- Clamps a filter disc inside the head of a flow-through cell; users change the disc between runs.
- Datum: the plane of the cell's rim, z upward into the head.
- The head has an M26 × 1 internal thread up to z 4.5, then a 25.1 mm bore.
- Disc: glass fibre, 25 mm across and 0.7 mm thick. It lies against a screen, with its lower face at z 6.3.
- The cell's rim presses on the head at z 0 and must not load this part.
- Medium flows upward through a 20 mm passage and pushes the disc onto the screen.
- Dilute acid at 37 °C. Common tools only.
- 280 wanted yearly.

Flow already pushes the disc onto its screen, so this ring only has to pinch the edge and stop bypass. Acrylic is strong enough for that, stands dilute acid and lets the user see trapped air. It is turned from rod.

The M26 × 1 thread is 3.7 mm long. Above it a 24.6 mm nose reaches z 6.3 and presses the disc on a face 2.3 mm wide, outside the 20 mm flow passage. The fine pitch gives a gentle, even squeeze on brittle glass fibre.

The lower face stays 0.3 mm above the cell's rim, so clamping the cell does not press on the ring. A slot 2.5 mm wide and 1.2 mm deep across that face takes a washer held on edge, because most coins are too small for it. The round edge of a 23.25 mm coin dips 5.7 mm into the 20 mm bore and the disc lies 6 mm in, so the coin enters the slot by only 0.3 mm before it strikes the glass fibre. So the users turn the ring with an ordinary 30 mm repair washer, 1.5 mm thick: its edge dips only 3.8 mm into the bore, so it stays 1 mm short of the disc when it rests on the slot's floor. Overtightening could still chip it, which I accept for a part that is quick to replace.

The model, in build123d:

```python
"""Filter ring."""

from functools import cache
from build123d import *

FILTER_CHAMBER = (20, 5)
DISC_D = 25
DISC_Z = 6.3
FILTER_THREAD = (26, 1)
FILTER_THREAD_L = 4.5


def half(*points):
    """Half section of a round piece, from (radius, z) corners."""
    return Face(Wire.make_polygon([(r, 0, z) for r, z in points]))


def block(xs, ys, zs, mode=Mode.ADD):
    with Locations((sum(xs) / 2, sum(ys) / 2, sum(zs) / 2)):
        Box(abs(xs[1] - xs[0]), abs(ys[1] - ys[0]), abs(zs[1] - zs[0]), mode=mode)


@cache
def make_filter_ring():
    """It pinches the edge of the filter disc against the head and the screen."""
    t, nose, b, low, end = FILTER_THREAD[0] / 2, DISC_D / 2 - 0.2, FILTER_CHAMBER[0] / 2, 0.3, FILTER_THREAD_L - 0.5
    with BuildPart() as ring:
        revolve(half((b, low), (t, low), (t, end), (nose, end), (nose, DISC_Z), (b, DISC_Z)))
        block((-t, t), (-1.25, 1.25), (low, low + 1.2), Mode.SUBTRACT)  # for a 30 mm washer on edge; most coins would strike the disc
    return ring.part


result = make_filter_ring()
```
